- Stops dust from bypassing the filter of a robot vacuum.
- It lies between the clean face of the filter's frame and the rear wall of the dust bin. Both have an opening of 84 x 39.5 mm with 2 mm corners.
- The frame is 92 x 47.5 mm outside, so its land is 4 mm wide all round.
- With the bin's lid shut, frame and wall are 2.1 mm apart, give or take moulding tolerance. Guides in the bin hold the frame's lower part there, and wedges on the lid its top.
- The owner lifts the filter out along that wall and puts it back many times; the seal goes with the frame.
- Up to 10 kPa across the filter, which draws the frame toward the wall.
- One per robot, 50,000 a year.

Two moulded faces are never quite flat, and the only force at hand is the wedging of guides and lid, and the suction. That calls for something very soft: a foam ring, cut from sheet on a steel-rule die.

It is 3 mm thick. In the 2.1 mm gap it is squeezed by 30 %, or 0.9 mm, which takes up warp and tolerance without bending the frame.

The inner edge follows the opening exactly, so the ring takes nothing from the air's way. It is 3.8 mm wide and so stays 0.2 mm inside the frame's edge, clear of the guides. One face is glued to the frame. Suction presses the joint together, so the seal is tightest when the fan pulls hardest.

When the filter is put back, the seal's lower run crosses the wall's opening. As drawn, the bin's guides squeeze it all the way down, so it springs about 0.7 mm into the opening and meets the lower edge square on, which can tear or peel it. So before the seal is made, the bin's designer is asked to set the lips of the guides 1 mm further from the wall, which leaves at least 3.1 mm for 3 mm of foam. Only at the foot do they come back to the 2.1 mm gap: by a ramp from 3 mm to 1 mm above the bin's floor, and upright below that, so that the foam can't push the frame up again. The seal is then squeezed only once its edge is about 1 mm past the opening.

Until the lid is on, this play lets the frame's top lean about 2.3 mm out of its place, away from the wall. The lid's designer is asked to let the wedges reach 10 mm below the frame's top, instead of 4 mm, and to bevel their lowest 8 mm by 3 mm, on the side toward the frame, so that they pass in front of it and push it home. The 2 mm above the bevel stay upright, and hold it there.

The model, in build123d:

```python
"""Filter seal, drawn lying flat: x runs across the robot, y is the height above the floor, and z = 0 is the face toward the bin's wall."""

import math
from build123d import *

DRAFT = 0.6
FILTER_X = 46
FILTER_Z = (24.5, 72)
FILTER_SEAL_T = 3


def rect(x0, x1, y0, y1, r=0):
    with BuildSketch() as s:
        with Locations(((x0 + x1) / 2, (y0 + y1) / 2)):
            RectangleRounded(abs(x1 - x0), abs(y1 - y0), r) if r else Rectangle(abs(x1 - x0), abs(y1 - y0))
    return s.sketch


def boss(sketch, z0, z1, taper=DRAFT, mode=Mode.ADD, on=Plane.XY, r=0):
    """Extrudes a sketch from z0 to z1; it narrows on the way by the draft. r rounds the edges at z1."""
    way = math.copysign(1, z1 - z0)
    solids = []
    for face in sketch.faces():
        with BuildPart() as feature:
            extrude(Pos(0, 0, z0) * face, abs(z1 - z0), dir=(0, 0, way))
            if taper:
                draft([f for f in feature.faces() if abs(f.normal_at().Z) < 0.5], Plane((0, 0, z0), z_dir=(0, 0, way)), taper)
            if r:
                fillet(feature.faces().sort_by(Axis.Z)[-1 if way > 0 else 0].edges(), r)
        solids.append(on.location * feature.part.solid())
    return add(solids, mode=mode)


def plate(sketch, z0, z1, mode=Mode.ADD, on=Plane.XY):
    return boss(sketch, z0, z1, 0, mode, on)


def filter_opening(extra=0):
    return rect(4 - FILTER_X - extra, FILTER_X - 4 + extra, FILTER_Z[0] + 4 - extra, FILTER_Z[1] - 4 + extra, 2 + extra)


with BuildPart() as p:
    plate(filter_opening(3.8) - filter_opening(), 0, FILTER_SEAL_T)

result = p.part
```
